This hollow neck joins a lampshade to its arm, lets the shade turn 60° each way and stops it there, so that the wires inside are not wrung off. Measured along the arm from the shade's axis, it starts in an 8 mm socket at 0, where two wires in a 4.2 mm sleeve turn square into the shade through a 6.3 mm hole; the arm begins at 13 mm with an 8 mm bore 34 mm deep; a split spring bush, 0.6 mm thick and 20 mm long, must grip it from 23 mm on; and two fixed 2.5 mm screws at 19.5 and 27 mm, their tips chamfered 0.3 mm, reach to 3.0 mm from the arm's axis and must keep it from pulling out. A hand may push the shade against the stop with 10 N at 154 mm from that axis; 3,000 a year.

Bore, slots and bush share an 8 mm hole, so each size follows from the next. The neck is Ø7.95 up to 23 mm, then a Ø6.7 journal, which leaves room for the 0.6 mm bush. A 1 mm cone at the end spreads the bush as it goes on. The length is 44 mm.

The Ø5 bore passes the sleeve and ends in a rounded saddle, with a radius of 6 mm at the wires' centre line, so they turn over no sharp edge: the saddle's mouth lies flush with the socket's 6.3 mm hole, and the corner left there is a blunt 145°. Two blind slots, 2.7 mm wide, run 0.1 mm below the screws' tips and leave 0.4 mm over the bore. Only the front slot's round ends are meant as stops. There 1.5 N·m at 3.5 mm radius is 430 N. The screw's chamfer, the neck's curve and the cutter's run-out leave about 1 mm² to bear it, so 430 MPa.

The rear slot is swept 65° each way to keep out of the way: swept only 60°, its run-out would meet the screw's tip at about 59.5°, just before the front stop. With 65° the tip is free until about 64.5°.

With such thin walls I choose 42CrMo4, bought quenched and tempered, which yields at over 700 MPa. The neck is turned, the slots are cut with a keyseat cutter, the front one's round ends with a 2.7 mm end mill, and the saddle with a ball mill.

CAD program (OpenSCAD, mm):

```openscad
// Swivel neck. From the shade's axis along z; bend and slots lie toward +x.

$fn = 96;
eps = 0.01;

BURR = 0.3;  // chamfer of bores and small edges
NECK_D = 7.95;
NECK_OUT = 13;  // shade's axis to the arm's end
// the cores' way, and its bend toward the holder
NECK_IN = 31;
NECK_BORE = 5;
NECK_BEND = 6;
// greased, under the friction bush
JOURNAL_D = 6.7;
JOURNAL_FROM = 10;
JOURNAL_LEAD = 1;
// the two screws, from the arm's end
STOP_AT = 6.5;
BUSH_AT = 14;
SCREW_D = 2.5;
// blind slots, in which the screws' ends run free
NECK_SLOT_W = 2.7;
NECK_SLOT_FLOOR = 2.9;
// of the keyseat cutter, each way
NECK_SLOT_SWEEP = 45;
CUTTER_D = 8;
SWIVEL = 60;  // each way
REAR_SLOT_SWEEP = SWIVEL + 5;  // so that the cutter's run-out clears the rear screw at the front stop
NECK_L = NECK_OUT + NECK_IN;
NECK_SLOT_END = SWIVEL - (NECK_SLOT_W - SCREW_D) / NECK_D * 180 / PI;  // centre of each round end
NECK_SLOTS = [
    [NECK_OUT + STOP_AT, NECK_SLOT_SWEEP],
    [NECK_OUT + BUSH_AT, REAR_SLOT_SWEEP]
];

// The keyseat cutter's way round the neck, sweep_angle to each side of +x.
module arc_slot(z, sweep_angle) {
    translate([0, 0, z]) {
        rotate([0, 0, -sweep_angle])
            rotate_extrude(angle = 2 * sweep_angle)
                translate([NECK_SLOT_FLOOR, -NECK_SLOT_W / 2])
                    square([CUTTER_D, NECK_SLOT_W]);
        for (side = [-1, 1])
            rotate([0, 0, side * sweep_angle])
                translate([NECK_SLOT_FLOOR + CUTTER_D / 2, 0, 0])
                    cylinder(d = CUTTER_D, h = NECK_SLOT_W, center = true);
    }
}

module neck() {
    rotate_extrude()
        polygon([
            [NECK_BORE / 2, 0],
            [NECK_D / 2, 0],
            [NECK_D / 2, NECK_OUT + JOURNAL_FROM],
            [JOURNAL_D / 2, NECK_OUT + JOURNAL_FROM],
            [JOURNAL_D / 2, NECK_L - JOURNAL_LEAD],
            [JOURNAL_D / 2 - BURR, NECK_L],  // this cone spreads the bush
            [NECK_BORE / 2 + BURR, NECK_L],
            [NECK_BORE / 2, NECK_L - BURR]
        ]);
}

// the cores turn down over this rounded saddle
module bend() {
    intersection() {
        translate([NECK_BEND, 0, NECK_BEND])
            rotate([90, 0, 0])
                rotate_extrude()
                    translate([NECK_BEND, 0]) {
                        circle(d = NECK_BORE);
                        translate([0, -NECK_BORE / 2])
                            square([NECK_BEND, NECK_BORE]);
                    }
        translate([0, -NECK_BORE, -eps])
            cube([NECK_BEND, 2 * NECK_BORE, NECK_BEND + eps]);
    }
}

module round_end() {
    translate([NECK_SLOT_FLOOR, 0, NECK_OUT + STOP_AT])
        rotate([0, 90, 0])
            cylinder(d = NECK_SLOT_W, h = NECK_D);
}

difference() {
    neck();
    bend();

    for (slot = NECK_SLOTS)  // both hold the head in the arm
        arc_slot(slot[0], slot[1]);

    for (side = [-1, 1])  // the front screw beds in these round ends
        rotate([0, 0, side * NECK_SLOT_END])
            round_end();
}
```
